Drones for hire land on concrete, gravel and trailer floors. Design the pad that their landing skids stand on.

The skid is an aluminium tube of 28 mm diameter, with its axis level and 24 mm above the ground. The straight stretch available is nearly 50 mm long, with bends at both ends. The loaded aircraft weighs 70 kg and stands on four pads; in a 3 g landing on two of them, each takes about 1,030 N. The pad must not creep along the tube or turn on it, and a depot must be able to replace it with hand tools. It lives outdoors with sun, water and fertiliser. We need 12,000 a year, plus spares.

EPDM stands sun, water and fertiliser, and a compression mould makes this shape in one piece. The foot is a thick collar round the tube, 36 mm long, so it stays clear of both bends.

Under the tube lie 10 mm of rubber. The sole is 30 mm long and about 34 wide, so 1,030 N presses on it with roughly 1 MPa, which rubber takes without bottoming out. At the sides the collar thins to about 4 mm, and on the sloping shoulders below the ears to about 2.5 mm, since it only has to grip there.

Above the tube, a 2 mm slit separates two ears, each 6 mm thick. An M4 screw through them, 21 mm above the tube's axis, draws the collar tight and stops it from creeping. The hole leaves nearly 5 mm of rubber over the tube. In the mould a loose pin forms it, while the two halves part across the bore.

The model, in CadQuery:

```python
"""Foot."""

import cadquery as cq

CLEAR = {2: 2.4, 3: 3.4, 4: 4.5, 5: 5.5, 6: 6.6}
CLAMP_SLIT = 2
SKID_D = 28
SKID_Z = 24
FOOT_L = 36
FOOT_EAR_Z = 21
FOOT_TOP = 28


def both_sides(half):
    """Half an outline, from one end to the other, with its mirror image."""
    return [*half, *[(-x, y, *r) for x, y, *r in half[::-1]]]


def outline(points):
    """A face through corners (x, y), or (x, y, radius) for a rounded one."""
    corners = [p[:2] for p in points]
    sketch = cq.Sketch().polygon([*corners, corners[0]])
    for x, y, radius in (p for p in points if len(p) == 3):
        sketch = sketch.reset().vertices(cq.selectors.NearestToPointSelector((x, y, 0))).fillet(radius)
    return sketch.reset()


def make_foot():
    """A slit collar about the skid, which lies along x."""
    end = both_sides([(17, -SKID_Z, 2), (18, 6, 12), (7, 16, 3), (7, FOOT_TOP, 1)])
    side = both_sides([(15, -SKID_Z), (15, -19), (FOOT_L / 2, -19), (FOOT_L / 2, 0), (10, FOOT_TOP, 3)])
    return (
        cq.Workplane("YZ")
        .placeSketch(outline(end))
        .extrude(FOOT_L / 2, both=True)
        .intersect(cq.Workplane("XZ").placeSketch(outline(side)).extrude(20, both=True))
        .cut(cq.Workplane("YZ").circle(SKID_D / 2).extrude(FOOT_L, both=True))
        .cut(cq.Workplane("XY").box(2 * FOOT_L, CLAMP_SLIT, FOOT_TOP, centered=(True, True, False)))
        .cut(cq.Workplane("XZ").center(0, FOOT_EAR_Z).circle(CLEAR[4] / 2).extrude(20, both=True))
    )


result = make_foot()
```
